- Closes the window through which a fitter tightens a shaft coupling in an actuator.
- It lies in a pocket 36.6 x 38.6 mm, 1.8 mm deep, with 3.8 mm corner radii. The window in the pocket's floor is 23 x 28 mm.
- Four M2.5 threads in that floor, at (±13.5, ±14) from the window's centre; the 28 mm spacing runs along the 38.6 mm side.
- Nothing may catch a sleeve or cable: no screw heads above the surface, and the cover at most 1 mm above the housing.
- No load but handling. Indoor, dusty air. It comes off whenever the motor is changed.
- Needed: 400 a year.

A flat plate does this job, so it is laser-cut from 5052-H32 sheet, then drilled and countersunk in a jig and anodised.

The thickness follows from the screws. Flush M2.5 heads of 5.6 mm need a cone 1.35 mm deep over a 2.9 mm hole. In 2.5 mm sheet that leaves 1.15 mm of straight hole under the head; in 1.5 mm sheet almost nothing would remain. The plate then stands 0.7 mm above the housing, within the 1 mm allowed.

At 36 x 38 mm with 3.5 mm corners it has 0.3 mm of gap all round in the pocket, so it drops in without fitting. It overlaps the window by 5 mm or more on every side.

The part in FreeCAD (millimetres):

```python
"""Access cover."""

import FreeCAD as App
import Part
from FreeCAD import Vector

CLEAR = {2.5: 2.9, 3: 3.4, 4: 4.5, 6: 6.6, 8: 9}
COVER_W = 36
COVER_L = 38
COVER_R = 3.5
COVER_M, COVER_HEAD = 2.5, 5.6
COVER_SCREWS = [(x * 13.5, y * 14) for x, y in ((1, 1), (-1, 1), (-1, -1), (1, -1))]
COVER_T = 2.5

cover = Part.makeBox(COVER_W, COVER_L, COVER_T, Vector(-COVER_W / 2, -COVER_L / 2, 0))
corners = [e for e in cover.Edges if e.BoundBox.ZLength > COVER_T / 2]
cover = cover.makeFillet(COVER_R, corners)

# 90 degree countersink: as deep as the radius it loses
hole_r = CLEAR[COVER_M] / 2
head_r = COVER_HEAD / 2
sink = head_r - hole_r
for x, y in COVER_SCREWS:
    hole = Part.makeCylinder(hole_r, COVER_T, Vector(x, y, 0))
    head = Part.makeCone(hole_r, head_r, sink, Vector(x, y, COVER_T - sink))
    cover = cover.cut(hole).cut(head)

result = cover.removeSplitter()
Part.show(result)
```
